Two hollow castings of a robot's upper arm meet end to end, and this part joins them rigidly. Take the end of the first casting as z = 0. Its bore is 60 mm across and 19 mm deep to a shoulder. The second casting starts at z = 0.5 mm, with a 60 mm bore 17 mm deep to a shoulder; its mouth is relieved to 61 mm for the first 3 mm.

Each casting has eleven radial holes for countersunk M2.5 screws, 6 mm from its end, at ±30°, ±60°, ±105°, ±120°, ±150° and -75°. At +75° it has an open slot for a 3 mm locating dowel. The second casting's pattern is turned by 180°. The joint sees up to 120 N m in bending or twist. The arm's wires pass through the middle. We need 1,000 a year.

The joint has to be stiff and still leave the middle open, which points to a plain ring filling both bores. I turn it from 6061-T6 in two chuckings and drill the radial holes in a jig.

The outside is 59.96 mm, a sliding fit in the 60 mm seats. The length is 36.5 mm, so both shoulders touch when the gap between the castings is 0.5 mm. The wall is 5 mm, which gives each M2.5 screw about eleven turns of thread and leaves a 50 mm opening for the wires. In bending, 120 N m on the full ring makes 11 MPa. The holes take about 30 mm of its 173 mm girth, so the stress stays far below the alloy's yield. In twist each of the eleven screws carries 120 / (11 × 0.03) = 360 N.

One reamed hole per row holds the dowel that sets the angle. The second row is turned by 180° to suit its casting. Chamfers of 1 mm inside both ends keep their sharp edges from the wires. The 22 tapped holes and the drill points of the two dowel holes also break through into the bore, so I deburr it there after tapping.

The model, in CadQuery:

```python
"""Splice sleeve. Joins the two halves of the upper arm"""

import cadquery as cq

SEAM = 0.5
FIT = 0.02  # comes off the radius of every pilot
RING_WIDTH = 5
LAP_DEPTH = 2  # of the step round a casting's end, below its outside
SHELL_SCREW = 2.5
KEY_ANGLE = 75
LONG_SEAT = 17

# z = 0 is the end of the shell that holds the joint module, +z its output
d, shell, lap = 60, 34, 3.5
roller, gear, spline = 7, 9, 6.5
row_pin = (3, 6)
tap_depth = 6.1

r = d / 2
fixed_row = -lap - RING_WIDTH / 2
moving_row = SEAM - fixed_row
row = [side * a for side in (1, -1) for a in (30, 60, 75, 105, 120, 150) if side * a != KEY_ANGLE]  # none points at a link's neck
z_motor = -roller / 2 - gear - spline


def row_pin_foot():
    """The radius at the dowel's inner end; its outer end stays 0.1 below the step round the casting's end."""
    return shell - LAP_DEPTH - 0.1 - row_pin[1]


def row_holes():
    """What the taps and the reamer take away in one row, at z = 0."""
    pin_r = (row_pin[0] - 0.02) / 2
    floor = row_pin_foot() - 0.5
    holes = (
        cq.Workplane("XZ")
        .polyline([(r, 0), (r, pin_r), (floor, pin_r), (floor - 0.6 * pin_r, 0)])
        .close()
        .revolve(360, (0, 0), (1, 0))
        .rotate((0, 0, 0), (0, 0, 1), KEY_ANGLE)
    )
    screw = cq.Workplane("YZ", origin=(r - tap_depth, 0, 0)).circle(SHELL_SCREW / 2).extrude(tap_depth)
    for a in row:
        holes = holes.union(screw.rotate((0, 0, 0), (0, 0, 1), a))
    return holes


sleeve = (
    cq.Workplane("XY", origin=(0, 0, z_motor))
    .circle(r - FIT)
    .circle(r - 5)
    .extrude(LONG_SEAT + SEAM - z_motor)
    .edges(cq.selectors.RadiusNthSelector(0))
    .chamfer(1)
    .edges(cq.selectors.RadiusNthSelector(-1))
    .chamfer(0.3)
)

# The two halves' necks lie on opposite sides.
holes = row_holes()
result = (
    sleeve
    .cut(holes.translate((0, 0, fixed_row)))
    .cut(holes.rotate((0, 0, 0), (0, 0, 1), 180).translate((0, 0, moving_row)))
)
```
